- Job: carry the first gear wheel of a toy's gearbox on the end of its arbor, outside the gear plate, and take the arbor's end thrust.
- Datum: the outer end face of the arbor's bush, 3.55 mm outside diameter, bore 2.15.
- Arbor: steel, ground to 2.02 mm, ending 2.3 mm from the datum.
- Wheel: steel, 0.8 mm thick, 36 teeth of module 0.5, with a round hole of 3.24 mm. Its near face must lie 1.1 mm from the datum, to meet the motor's pinion.
- End play against the bush: 0.2 mm.
- Torque: 3 mN·m running, 12 mN·m with the motor stalled, in both directions; about 1,450 rpm.
- Indoors, lightly greased.
- 50,000 a year.

A 0.8 mm wheel is too thin to sit square on a 2 mm arbor by itself, so the hub has to give it length and a shoulder. It is turned from brass C260, which cuts less freely than leaded brass but is ductile enough to stake.

The bore is 2.0 mm, so the 2.02 arbor presses in through the hub's 2.1 mm. A stalled motor puts 12 mN·m / 1 mm = 12 N round that bore.

The flange is 5 mm across and 0.9 long. With 0.2 of end play it puts the wheel 1.1 mm from the bush, and its flat face covers the whole end of the bush. The wheel's seat is 3.2 mm, a slip fit in the 3.24 hole. Beyond the wheel the brass is staked out to a lip of 3.8 mm, 0.4 thick, which clamps the wheel against the flange. The hub then ends flush with the arbor.

The model, in build123d:

```python
"""Small hub, drawn as staked. z = 0 is the flange's face toward the bush, 0.2 outside the brief's datum; z runs outward, to the arbor's end."""

from build123d import *

WHEEL_T = 0.8
STAKE = 0.4
ARBOR_D = 2
SMALL_HUB = (5, 0.9, 3.2)


def seat_section(seat, bore, z, closed):
    """The half section of a wheel's seat from z on, with the lip that is staked over the wheel."""
    lip = seat + 0.6
    if closed:
        return [(seat / 2, z), (seat / 2, z + WHEEL_T), (lip / 2, z + WHEEL_T), (lip / 2, z + WHEEL_T + STAKE), (bore / 2, z + WHEEL_T + STAKE)]
    end = z + WHEEL_T + round(STAKE * (lip ** 2 - bore ** 2) / (seat ** 2 - bore ** 2), 2)
    return [(seat / 2, z), (seat / 2, end), (bore / 2, end)]


def hub_section(sizes, bore, closed=True):
    flange, length, seat = sizes
    return [(bore / 2, 0), (flange / 2, 0), (flange / 2, length), *seat_section(seat, bore, length, closed)]


closed = True
points = hub_section(SMALL_HUB, ARBOR_D, closed)

with BuildPart() as body:
    with BuildSketch(Plane.XZ):
        Polygon(*points, align=None)
    revolve(axis=Axis.Z)

result = body.part
```
